Link three things in a microscope's focus drive: guide block, nosepiece and rack. Your part travels with them, 7 mm up and 3 down. Coordinates in mm at focus: x right and y rear from the optical axis, z up from the bench.

- Guide block: rear face y −40, x ±10, z 149 to 199; M3 threads at x ±7.5, z 161 and 187.
- Nosepiece heel: front face y −33, x ±22, z 167 to 185; M4 threads at x ±17, z 177.
- Rack: back on y −40, x 16 to 24, z 53 to 110, 20° teeth of module 0.5; M3 threads at x 20, z 86 and 104. Its pinion's axis is at y −52, z 66, in a fixed sleeve 22 across.

The surrounding opening is x ±28.5, y −61 to −30.5; a fixed column fills x ±13 ahead of y −50. The image's light crosses below the guide block, up to 23 across: its axis lies at x 0 and rises forward at 45°, through y −40 at z 97. A fixed tube 30 across takes it on from y −49.5, z 106.5. A forced knob loads the rack with 190 N, and the teeth must stay in mesh. 1,000 a year.

The mating faces lie at y −40 and −33, so the carriage is a 7 mm plate. It is 52 mm wide behind the guide block. Below that the light needs the middle, so only a 12 mm leg goes on, at x 14 to 26, to carry the rack, 1 mm clear of the sleeve. A 10 mm radius joins them.

At the upper stop the pinion meets the rack 90 mm below the block. At 190 N, 20° teeth push apart with 190 × tan 20° = 69 N. A plain leg would bend 69 × 90³ / (3 × 69,000 × 343) = 0.71 mm, over two thirds of the 1 mm by which the teeth engage. So a rib, 10 mm wide and 9 mm deep, runs down the front from z 168 to 114, beside the column. It leaves 55 mm of thin leg, for which the same sum gives 0.16 mm. The ribbed 35 mm above, with a section of 3,730 mm⁴, adds 69 × (90³ − 55³) / (3 × 69,000 × 3,730) = 0.05 mm. That makes 0.21 mm, and the teeth stay in mesh. The rib ends 4 mm above the rack.

The M3 heads are sunk 3.5 mm, because the heel overlaps the upper pair.

I mill it from flat 6061-T6 bar, the ribbed side first: light to lift, and stiff enough with the rib.

The model, in build123d:

```python
"""Carriage."""

from build123d import *

TOWER = 206
BLOCK_L, BLOCK_HOLES, GUIDE_H = 50, [(x, y) for x in (-13, 13) for y in (-7.5, 7.5)], 10  # miniature ball guide, size 9, extra-long block
FOCUS_Z = 66
FOCUS_UP = 7
RACK_X = 20
COLUMN_Y = -50
BLOCK_Z = TOWER - FOCUS_UP - BLOCK_L / 2
RACK_SCREWS = (86, 104)
HEEL_SCREWS = [(17, 177), (-17, 177)]
CUT = Mode.SUBTRACT
TOP_END = (Align.CENTER, Align.CENTER, Align.MAX)
UP = (0, 0, 1)
REAR = (0, 1, 0)


def at(x, y, z, way=UP):
    """A place whose z points along way."""
    return Location(Plane((x, y, z), (0, 1, 0) if abs(way[0]) == 1 else (1, 0, 0), way))


def holes(d, depth, places, head=None, sink=False):
    """Holes that go down from each place; head: a counterbore's size and depth; sink: for a countersunk screw."""
    with Locations(*places):
        Cylinder(d / 2, depth, align=TOP_END, mode=CUT)
        if head:
            Cylinder(head[0] / 2, head[1], align=TOP_END, mode=CUT)
        if sink:
            Cone(d / 2, sink / 2, (sink - d) / 2, align=TOP_END, mode=CUT)


def block(x0, x1, y0, y1, z0, z1, r=0, mode=Mode.ADD, taper=0):
    with BuildSketch(Plane.XY.offset(z0)) as s:
        with Locations(((x0 + x1) / 2, (y0 + y1) / 2)):
            RectangleRounded(x1 - x0, y1 - y0, r) if r else Rectangle(x1 - x0, y1 - y0)
    extrude(s.sketch, z1 - z0, taper=taper, mode=mode)


face, low, top = COLUMN_Y + GUIDE_H, BLOCK_Z - BLOCK_L / 2, BLOCK_Z + BLOCK_L / 2
with BuildPart() as p:
    with BuildSketch(Plane.XZ.offset(-face)) as s:
        Polygon((-26, top), (-26, low), (14, low), (14, FOCUS_Z - 14), (26, FOCUS_Z - 14), (26, top), align=None)
        fillet(s.vertices().sort_by_distance((14, low))[0], 10)
    extrude(amount=-7)
    block(16, 26, face - 9, face, FOCUS_Z + 48, low + 19)  # the rib keeps the rack in mesh at the stops
    holes(3.4, 7, [at(x, face + 7, z, REAR) for x, z in [(v, BLOCK_Z + u) for u, v in BLOCK_HOLES] + [(RACK_X, z) for z in RACK_SCREWS]], (6, 3.5))
    holes(4.5, 7, [at(x, face + 7, z, REAR) for x, z in HEEL_SCREWS])

result = p.part
```
